- Purpose: carries the hinge of a sprung wheel arm on the base plate of an indoor robot.
- Datum: the base plate's top face, at the middle of the hinge.
- Base plate: two 6.6 mm holes, 40 mm apart along the hinge's direction.
- Hinge pin: 7.96 mm in diameter, level, 55 mm above the plate, with 85.0 mm between its end stops.
- Wheel arm: 78 mm wide over its bearing flanges. It turns between the support's two bearing points, 5.5° down and 5° up.
- Loads: up to 300 N across the pin at either end, and 150 N along it when the wheel is dragged sideways.
- Damp from mopped floors.
- 200 a year.

The arm needs a bearing point on each side and a flat foot between them, which is a U bent from one sheet. I use 3 mm S235, laser cut, bent and zinc plated.

The legs are 78.6 mm apart inside, 0.3 mm clear of each flange, and 84.6 mm outside, which fits between the pin's stops. Bending scatters the holes, so the 8 mm bores are reamed in line afterwards.

The sideways drag decides the section. If one leg takes it all, 150 N × 53.5 mm bends a strip 32 × 3 mm (48 mm³) with 167 MPa at its foot, below the steel's 235 MPa. Across the pin, 300 N gives only a few MPa beside the bore. The legs end 16 mm above the pin's axis, with 12 mm corner radii.

The model, in CadQuery:

```python
"""Pivot support."""

import cadquery as cq

CLEAR = {3: 3.4, 4: 4.5, 5: 5.5, 6: 6.6, 8: 9}  # clearance holes, ISO 273
BOTTOM_Z = 22
BOTTOM_T = 3
FLOOR = BOTTOM_Z + BOTTOM_T  # the base plate's top face, above the ground
WHEEL_D = 120
AXLE_Z = WHEEL_D / 2
PIVOT_UP = 20
PIVOT_D = 8
BRACKET_T, SUPPORT_HALF, SUPPORT_W, SUPPORT_PITCH = 3, 42.3, 32, 40
SUPPORT_H = AXLE_Z + PIVOT_UP - FLOOR

inside = (
    cq.Workplane("XY", origin=(0, 0, BRACKET_T))
    .box(2 * (SUPPORT_HALF - BRACKET_T), 2 * SUPPORT_W, SUPPORT_H + SUPPORT_W, centered=(True, True, False))
    .edges("|Y and <Z")
    .fillet(BRACKET_T)
)

support = (
    cq.Workplane("XY")
    .box(2 * SUPPORT_HALF, SUPPORT_W, SUPPORT_H + SUPPORT_W / 2, centered=(True, True, False))
    .edges("|Y and <Z")
    .fillet(2 * BRACKET_T)
    .cut(inside)
    .edges("|X and >Z")
    .fillet(12)
    .faces("<Z")
    .workplane(origin=(0, 0, 0))
    .rarray(SUPPORT_PITCH, 1, 2, 1)
    .hole(CLEAR[6])
    .faces(">X")
    .workplane(origin=(0, 0, SUPPORT_H))
    .hole(PIVOT_D)
)

result = support
```
